- Carries 80 A from a meter's incoming live cable to its measuring shunt, at 3.5 A/mm² or less.
- Datum: the terminal's centre line (x = 0) and the meter's lower cable face (y = 0).
- A steel cage, 10.4 mm wide inside, presses the cable to this part's back between y = 4 and 27. Two M5 screws bear on its front at y = 10.5 and 20.5.
- It enters the terminal block from above, through a slot 9.4 x 2.7 mm in a wall from y = 33 to 35.5. It must not slip further in.
- The manganin shunt, 2.5 mm thick, meets it edge to edge at x = 6, from y = 54 to 64.
- Three wires connect here: a 0.33 mm² supply tap ahead of the shunt, and two 0.13 mm² sense wires close to the shunt.
- The case is unvented, so heat leaves through the cable.
- 200,000 a year.

At 3.5 A/mm², 80 A needs 23 mm² of copper. The block's slot fixes the tongue at 9.2 x 2.5 mm, which is exactly that. Pure copper also takes the heat down to the cable, and a flat part can be blanked from strip in one progressive tool.

Above the block the bar widens to 12 mm. This lowers the density to 80 / 30 = 2.7 A/mm², and the shoulders cannot pass the slot. The tongue's tip tapers to 7.6 mm to find its way in.

The bar is as thick as the shunt, so their edges butt flush for a beam weld. It ends level with the shunt's upper side.

Two 2 mm holes take the soldered wires. One lies 3.5 mm from the shunt, so little copper adds to the measured resistance. The supply tap sits on the other side of the centre line, ahead of the shunt. Beside the tap's hole the density is 80 / (10 x 2.5) = 3.2 A/mm².

The part in FreeCAD (millimetres):

```python
"""Line bar.

Here y = 0 lies 27 mm below the terminal block's cable face, which is the brief's y = 0. The bar's back is at z = 0.
"""

import FreeCAD as App
import Part
from FreeCAD import Vector

LOW = 59
RIM = 3.5
PLAY = 0.2
POLE_PITCH = 26
POLES = [POLE_PITCH * (i - 1.5) for i in range(4)]
BLOCK_LOW = 27
BAR_T = 2.5
BAR_W = 12
TAB_W = 9.2
TAB_NOSE = (7.6, 2.5)
TAB_END = BLOCK_LOW + 1.5
BAR_START = LOW + RIM + PLAY
SHUNT_Y = 86
SHUNT_L = 12
SHUNT_W = 10
SHUNT_X = POLES[0] + BAR_W / 2 + SHUNT_L / 2
SOLDER_D = 2
LIVE_TAP = (POLES[0] - 2.5, 83)
SENSE_HOLES = [(SHUNT_X + s * (SHUNT_L / 2 + 3.5), SHUNT_Y) for s in (-1, 1)]  # in the copper at both ends of the shunt


def mirrored(*half):
    return [*half, *[(-x, y) for x, y in reversed(half)]]


def tongue():
    """The tapered nose of a terminal's tongue, from left to right."""
    nose, length = TAB_NOSE
    return [(-TAB_W / 2, TAB_END + length), (-nose / 2, TAB_END), (nose / 2, TAB_END), (TAB_W / 2, TAB_END + length)]


def bar_outline(end):
    """A terminal's tongue, and the bar that it widens to."""
    return tongue() + mirrored((TAB_W / 2, BAR_START), (BAR_W / 2, BAR_START + 2), (BAR_W / 2, end))


points = [Vector(x, y, 0) for x, y in bar_outline(SHUNT_Y + SHUNT_W / 2)]
bar = Part.Face(Part.makePolygon(points + points[:1])).extrude(Vector(0, 0, BAR_T))
for x, y in (LIVE_TAP, SENSE_HOLES[0]):
    bar = bar.cut(Part.makeCylinder(SOLDER_D / 2, BAR_T + 2, Vector(x - POLES[0], y, -1)))

result = bar
Part.show(result)
```
